A powered glove needs a soft loop under each finger, just behind the fingertip pocket, to keep the finger against the actuator on its back. The loop hangs from the two hems of a cloth strip; the hems are 24 mm apart outside, and the cloth is 2 mm thick. The free length along the finger is at least 14.5 mm, and some gap must remain to the pocket in front so that the palm side can fold. If the loop alone carries the opening torque of the nearest joint, it sees 24 N. It touches skin and is worn daily. Yearly need: 80,000.

A strap that bends in one direction only can be cut flat, so this is a rectangle of 2 mm knit-faced neoprene cut on a steel-rule die and sewn to the two hems.

Sewn in, it forms a U 24 mm wide and 14 mm deep: 2 mm of straight leg on each side, then a half circle of 12 mm radius outside and 10 mm inside. Along its middle surface that takes π x 11 + 4 = 38.6 mm of cloth. It is 12.5 mm long along the finger, which leaves a 2 mm slit in the 14.5 mm available. The two legs share 24 N over 2 x 12.5 x 2 = 50 mm², about 0.5 MPa; seam strength is to be tested.

CAD program (CadQuery, mm):

```python
"""Straight band."""

import cadquery as cq

CLOTH = 2  # neoprene faced with stretch knit
PANEL_W = 24
THUMB_W = 34
OVERHANG = 15
THUMB_OVERHANG = 14
POCKET_DEPTH, THUMB_DEPTH = 14, 18  # under the hem
BAND_L = 12.5  # the loop behind a pocket's slit


def tip_of(name):
    """A digit's width, the cloth beyond its last clip, and the depth of its pocket."""
    return (THUMB_W, THUMB_OVERHANG, THUMB_DEPTH) if name == "thumb" else (PANEL_W, OVERHANG, POCKET_DEPTH)


def make_band(name):
    """The loop of the pocket behind its slit."""
    width, _, depth = tip_of(name)
    outer = width / 2
    inner = outer - CLOTH
    straight = depth - outer
    return (
        cq.Workplane("YZ")
        .moveTo(-outer, 0)
        .lineTo(-outer, -straight)
        .threePointArc((0, -depth), (outer, -straight))
        .lineTo(outer, 0)
        .lineTo(inner, 0)
        .lineTo(inner, -straight)
        .threePointArc((0, CLOTH - depth), (-inner, -straight))
        .lineTo(-inner, 0)
        .close()
        .extrude(BAND_L)
    )


result = make_band("index")
```
